An air control unit hangs on the outside of a glue dispenser's left column, and this part holds everything in it. From the column's front edge and the bench, a bracket flush with the column's outer face offers M4 screws 32 mm ahead, at 178 and 235 mm height; the column has M4 threads 5.5 mm behind, at 260 and 380 mm, and a 16 mm cable hole 47 mm behind, at 215 mm. The operator in front needs a regulator with an M20 neck, a 40 mm gauge, a snap-in switch for a 19.2 x 13 mm cutout and an M14 outlet elbow. An M14 air inlet faces the rear. A valve with two M3 fixings 30 mm apart, and its ports 14 mm above its foot, sits inside. There is room for 80 mm outward, from 45 mm ahead to 115 mm behind, and from 168 to 400 mm height. A removable cover closes the rest. 400 a year.

A fitter has to reach every nut with the box already on the column, so I split it at the outer side. This piece is the front face, the wall against the column and the back, folded from one 1 mm steel sheet; top, floor and outer side come off with the cover.

The channel is 223 mm high and 159 mm deep. Two 18.5 mm lips turn inward along its outer edges. They stiffen the free edges and carry four self-clinching M4 nuts, since 1 mm sheet can't hold a thread.

Regulator and gauge sit 36 mm out from the column, with the gauge above. The elbow is 15 mm out, in line with the valve, so the tube between them is short and straight. The valve hangs on two pressed M3 studs. Two more clinch nuts take the bracket's screws, and a 16 mm hole lets the valve's lead through. All holes are laser cut before folding.

The part in CadQuery (millimetres):

```python
"""Control box. Face, inner side and back, with two lips for the cover. x is minus the height above the bench; y runs to the rear, with the column's front edge at y = 370; z = 0 lies on the column's outer face, and minus z points outward."""

import cadquery as cq

CLEAR = {3: 3.4, 4: 4.5, 5: 5.5, 6: 6.6}  # ISO 273 clearance holes
CLINCH = {4: (5.4, 7.9, 2), 6: (8.7, 11, 4)}  # self-clinching nuts: hole, body, height
BASE_HALF, BASE_REAR = 220, 484
COLUMN_W = 28
COLUMN_Y = 370
COLUMN_WALLS = (6, 3, 11, 7)  # inner, outer, front, rear
BRACKET_Z = (168, 245)
BRACKET_FRONT = 324
BRACKET_SCREW_Z = (178, 235)
BOX_X, BOX_FRONT, BOX_Z = -BASE_HALF - COLUMN_W, BRACKET_FRONT + 1, (BRACKET_Z[0], 395)
BOX_W, BOX_REAR, BOX_T, BOX_LIP = 75, BASE_REAR, 1, 18
BOX_HANG = [(BOX_FRONT + 13, z) for z in BRACKET_SCREW_Z]
BOX_SCREWS = [(COLUMN_Y + COLUMN_WALLS[2] / 2, z) for z in (260, 380)]  # into the column
BOX_COVER_SCREWS = [(y, z) for y in (BOX_FRONT + 10.5, BOX_REAR - 10.5) for z in (190, 373)]
BOX_WAY = (417, 215)  # for the valve's lead
GLUE_SWITCH_AT, GLUE_SWITCH_CUT = (-274, 187), (19.2, 13)
REGULATOR_AT = (-284, 224)
REGULATOR_HOLE = 20.5
GAUGE_AT = (REGULATOR_AT[0], 346)
GAUGE_D = 40
VALVE_Y, VALVE_HOLES, VALVE_PORT_Z = 398, 30, 14
AIR_OUT_AT = (BOX_X - BOX_T - VALVE_PORT_Z, 310)
BULKHEAD_HOLE = 14.5
AIR_IN_AT = (REGULATOR_AT[0], 200)
GROMMET_HOLE = 16

VALVE_STUDS = [(VALVE_Y, AIR_OUT_AT[1] + s * VALVE_HOLES / 2) for s in (-1, 1)]


def on_wall(at):
    """A place on the front or back wall, as (x, z)."""
    return (-at[1], at[0] - BOX_X)


length = BOX_Z[1] - BOX_Z[0] - 4 * BOX_T
depth = BOX_REAR - BOX_FRONT
height = BOX_W - BOX_T
section = cq.Workplane(
    "YZ", origin=(2 * BOX_T - BOX_Z[1], (BOX_FRONT + BOX_REAR) / 2, -height / 2)
)

# Folded sheet, open between the lips
inside = (
    section.rect(depth - 2 * BOX_T, height - 2 * BOX_T)
    .extrude(length)
    .edges("|X")
    .fillet(BOX_T)
)
opening = (
    section.center(0, -height / 2)
    .rect(depth - BOX_T - 2 * BOX_LIP, 4 * BOX_T)
    .extrude(length)
)
box = (
    section.rect(depth, height)
    .extrude(length)
    .edges("|X")
    .fillet(2 * BOX_T)
    .cut(inside)
    .cut(opening)
)

# Front wall
front = cq.Workplane("XZ", origin=(0, BOX_FRONT, 0))
for at, d in ((REGULATOR_AT, REGULATOR_HOLE), (AIR_OUT_AT, BULKHEAD_HOLE), (GAUGE_AT, GAUGE_D + 0.5)):
    box = box.copyWorkplane(front).pushPoints([on_wall(at)]).circle(d / 2).cutBlind(-BOX_T)
box = (
    box.copyWorkplane(front)
    .pushPoints([on_wall(GLUE_SWITCH_AT)])
    .rect(GLUE_SWITCH_CUT[1], GLUE_SWITCH_CUT[0])
    .cutBlind(-BOX_T)
)

# Back wall
box = (
    box.copyWorkplane(cq.Workplane("XZ", origin=(0, BOX_REAR, 0)))
    .pushPoints([on_wall(AIR_IN_AT)])
    .circle(BULKHEAD_HOLE / 2)
    .cutBlind(BOX_T)
)

# Inner side
for places, d in ((BOX_HANG, CLINCH[4][0]), (BOX_SCREWS, CLEAR[4]), (VALVE_STUDS, 3), ([BOX_WAY], GROMMET_HOLE)):
    box = (
        box.copyWorkplane(cq.Workplane("XY"))
        .pushPoints([(-z, y) for y, z in places])
        .circle(d / 2)
        .cutBlind(-BOX_T)
    )

# Lips
box = (
    box.copyWorkplane(cq.Workplane("XY", origin=(0, 0, BOX_T - BOX_W)))
    .pushPoints([(-z, y) for y, z in BOX_COVER_SCREWS])
    .circle(CLINCH[4][0] / 2)
    .cutBlind(BOX_T)
)

result = box
```
